The wire feeder on a welding robot is opened by hand to thread wire and change rolls. This part is the lid that swings up for that, closing one side and half the top.

Datum: the hinge line, level, above the middle of the feeder; lengths from its front end.

- Housing: 258 mm long. Its end walls reach 82 mm sideways from the hinge line and up to 7 mm below it, with a 24 × 24 mm bevel at the upper corner. The floor's underside is 199 mm below the line.
- Two hinges, centred at 52 and 198 mm. Their leaves lie on top, 5 mm below the line, each with two M4 threads 30 mm apart, 16 mm out.
- A fixed cover ends 1 mm beyond the hinge line on the other side.
- Latch: cut-out 26 × 40 mm centred at 130 mm, 164 mm below the line, with M3 screws 52 mm apart vertically.
- Spatter and dust. 400 a year.

The lid follows the end walls' outline, so it is one strip of sheet with two 45° bends. Laser cutting and a press brake make it without a special tool. I choose DC01 steel: it bends cleanly, and spatter doesn't melt through it as it could a plastic lid.

At 1.5 mm thick the door weighs about 0.8 kg, easy to lift with one hand. The bevel's two bends stiffen it along its whole length.

The top reaches 83 mm in from the side and stops 1 mm short of the hinge line, which leaves a 2 mm gap to the fixed cover. Left bare, that gap is open to the sky between and beside the hinges, 154 mm in all, and lets dust and fine spatter fall into the feeder. So a steel strip, 250 × 20 × 1 mm, is stuck under this edge with 0.5 mm tape: 10 mm of its width holds to the door, and the rest bridges the gap and reaches 8 mm under the fixed cover. It lies between the end walls and the hinge screws' heads, and swings down clear of the cover as the door opens. It stops 2.5 mm short of each end wall, so that a wall bent slightly out of square doesn't catch it; a hole of 2 × 2.5 mm stays open there. Dust that lies on the strip would slide in as the door opens, so the gap is vacuumed first. The side is 194 mm high overall and ends level with the floor's underside. The inside stands 0.5 mm off the end walls at the side and top and 1.3 mm at the bevel, so the door closes without scraping.

Four 4.5 mm holes take the hinge screws and two of 3.4 mm the latch. The door and the strip are powder coated before they are stuck together.

CAD program (build123d, mm):

```python
"""Feeder door, closed. The hinge line runs along x at y = -12, z = 311; the feeder's front end is at x = 10, and the door's side faces -y."""

import math
from build123d import *

BACK, FRONT, FAR, NEAR, UP, DOWN = (Vector(v) for v in ((1, 0, 0), (-1, 0, 0), (0, 1, 0), (0, -1, 0), (0, 0, 1), (0, 0, -1)))
DRAFT = 1.3  # degrees
CLEAR = {3: 3.4, 4: 4.5, 5: 5.5, 6: 6.6, 8: 9, 10: 11, 12: 13.5, 14: 15.5}


def facing(point, way):
    """The plane through point that looks along way."""
    way = Vector(way).normalized()
    across = FAR if abs(way.X) > 0.99 else (BACK - way * way.X).normalized()
    return Plane(Vector(point), x_dir=across, z_dir=way)


def seat(point, way, turn=0):
    """The place of a piece whose z axis stands on point along way."""
    return facing(point, way).location * Rot(0, 0, turn)


def polar(r, angle, about=(0, 0)):
    return about[0] + r * math.cos(math.radians(angle)), about[1] + r * math.sin(math.radians(angle))


def lifted(axis, level, u, v):
    return Vector({"X": (level, u, v), "Y": (u, level, v), "Z": (u, v, level)}[axis])


def corners(points, inset=0):
    """The circles that round a polygon of (u, v, radius), taken anticlockwise and set in by inset."""
    circles = []
    for before, (u, v, r), after in zip(points[-1:] + points[:-1], points, points[1:] + points[:1]):
        a, b = Vector(u - before[0], v - before[1]).normalized(), Vector(after[0] - u, after[1] - v).normalized()
        r = max(r - inset, min(r, 3)) if a.cross(b).Z > 0 else -r - inset
        centre = Vector(u, v) + Vector(-a.Y - b.Y, a.X + b.X) * ((r + inset) / (1 + a.dot(b)))
        circles.append((centre.X, centre.Y, r))
    return circles


def oblong(u0, u1, v0, v1, r):
    return corners([(u0, v0, r), (u1, v0, r), (u1, v1, r), (u0, v1, r)])


def outlined(circles, axis="Z", level=0, inset=0):
    """The outline of tangents and arcs that runs anticlockwise round circles (u, v, r); a negative r is a hollow."""
    circles = [(u, v, r - inset) for u, v, r in circles]
    pairs = list(zip(circles, circles[1:] + circles[:1]))
    normals = [math.degrees(math.atan2(b[1] - a[1], b[0] - a[0]) - math.acos((a[2] - b[2]) / math.dist(a[:2], b[:2]))) for a, b in pairs]
    edges = []
    for k, (a, b) in enumerate(pairs):
        sweep = (normals[k] - normals[k - 1]) % 360 - 360 * (a[2] < 0)
        edges.append(Edge.make_three_point_arc(*(lifted(axis, level, *polar(a[2], normals[k - 1] + sweep * f, a)) for f in (0, 0.5, 1))))
        edges.append(Edge.make_line(*(lifted(axis, level, *polar(c[2], normals[k], c)) for c in (a, b))))
    return Wire(edges)


def slab(circles, axis, start, end, parting=None, draft=DRAFT, edge=(0, 0)):
    """That outline drawn from start to end, leaning in by the draft on both sides of the parting; edge rounds its two ends."""
    levels = [start, parting, end] if parting is not None and start < parting < end else [start, end]
    lean = lambda level: 0 if parting is None else abs(level - parting) * math.tan(math.radians(draft))
    solid = Solid.make_loft([outlined(circles, axis, level, lean(level)) for level in levels], ruled=True)
    for radius, k in zip(edge, (0, -1)):
        if radius:
            solid = solid.fillet(radius, solid.faces().sort_by({"X": Axis.X, "Y": Axis.Y, "Z": Axis.Z}[axis])[k].edges())
    return solid


def chamfered(profile):
    """The points of a profile of (r, z) or (r, z, chamfer)."""
    points = []
    for before, here, after in zip(profile[-1:] + profile[:-1], profile, profile[1:] + profile[:1]):
        for other in (before, after) if len(here) > 2 else (None,):
            f = here[2] / math.dist(here[:2], other[:2]) if other else 0
            points.append(tuple(here[k] + f * (other[k] - here[k]) if other else here[k] for k in (0, 1)))
    return points


def turned(profile, point=(0, 0, 0), way=UP):
    """That profile revolved about an axis through point along way."""
    section = Face(Wire.make_polygon([(r, 0, z) for r, z in chamfered(profile)]))
    return Solid.revolve(section, 360, Axis.Z).moved(seat(point, way))


def rod(d, point, way, length, draft=0):
    end = d / 2 - length * math.tan(math.radians(draft))
    return turned([(0, 0), (d / 2, 0), (end, length), (0, length)], point, way)


def block(x0, x1, y0, y1, z0, z1):
    return Solid.make_box(x1 - x0, y1 - y0, z1 - z0, Plane((x0, y0, z0)))


RISER_TOP = 104
SHELF_T = 8
FEEDER_X, FEEDER_Y, FEEDER_Z, FEEDER_BEVEL, SHEET, BEND_R = (10, 268), (-96, 72), (RISER_TOP + SHELF_T, 306), 24, 1.5, 1.5
FEEDER_MID = sum(FEEDER_Y) / 2
HINGE_X = (62, 208)
HINGE_PITCH = 30
HINGE_SPAN = 16
LATCH_AT = Vector(140, FEEDER_Y[0], 147)
LATCH_CUT = (26, 40)
LATCH_PITCH = 52
STRIP_X, STRIP_W, STRIP_T, TAPE_W, TAPE_T = (FEEDER_X[0] + 4, FEEDER_X[1] - 4), 20, 1, 10, 0.5  # the steel strip that closes the gap to the fixed cover


def bent(path, thickness, radius, axis, start, end):
    """A strip of sheet whose outside follows path, turning left at each corner."""
    ways = [Vector(b[0] - a[0], b[1] - a[1]).normalized() for a, b in zip(path, path[1:])]
    lefts = [Vector(-w.Y, w.X) for w in ways]
    inward = [lefts[0], *((a + b) / (1 + a.dot(b)) for a, b in zip(lefts, lefts[1:])), lefts[-1]]
    outer, inner = [Vector(p) for p in path], [Vector(p) + n * thickness for p, n in zip(path, inward)]
    face = Face(Wire.make_polygon([lifted(axis, start, p.X, p.Y) for p in outer + inner[::-1]]))
    for line, r in ((outer, radius + thickness), (inner, radius)):
        face = face.fillet_2d(r, [face.vertices().sort_by_distance(lifted(axis, start, p.X, p.Y))[0] for p in line[1:-1]])
    return Solid.extrude(face, lifted(axis, end - start, 0, 0))


def hinge_screws(hand):
    return [(x + a * HINGE_PITCH / 2, FEEDER_MID + hand * HINGE_SPAN) for x in HINGE_X for a in (-1, 1)]


COVER_PATH = [(FEEDER_Y[1], FEEDER_Z[0]), (FEEDER_Y[1], FEEDER_Z[1] - FEEDER_BEVEL), (FEEDER_Y[1] - FEEDER_BEVEL, FEEDER_Z[1]), (FEEDER_MID + 1, FEEDER_Z[1])]
DOOR_PATH = [(2 * FEEDER_MID - y, z) for y, z in COVER_PATH[::-1]]
LATCH_SCREWS = [(LATCH_AT.X, LATCH_AT.Z + a * LATCH_PITCH / 2) for a in (-1, 1)]
LATCH_OUTLINE = oblong(LATCH_AT.X - LATCH_CUT[0] / 2, LATCH_AT.X + LATCH_CUT[0] / 2, LATCH_AT.Z - LATCH_CUT[1] / 2, LATCH_AT.Z + LATCH_CUT[1] / 2, 2)

with BuildPart() as door:
    add(bent(DOOR_PATH, SHEET, BEND_R, "X", *FEEDER_X))
    add([rod(CLEAR[3], (x, FEEDER_Y[0], z), FAR, SHEET) for x, z in LATCH_SCREWS] + [rod(CLEAR[4], (x, y, FEEDER_Z[1]), DOWN, SHEET) for x, y in hinge_screws(-1)], mode=Mode.SUBTRACT)
    add(slab(LATCH_OUTLINE, "Y", FEEDER_Y[0], FEEDER_Y[0] + SHEET), mode=Mode.SUBTRACT)
    # the tape under the top's edge, and the strip under the tape
    edge, under = DOOR_PATH[0][0], FEEDER_Z[1] - SHEET
    add(block(*STRIP_X, edge - TAPE_W, edge, under - TAPE_T, under))
    add(block(*STRIP_X, edge - TAPE_W, edge - TAPE_W + STRIP_W, under - TAPE_T - STRIP_T, under - TAPE_T))

result = door.part
```
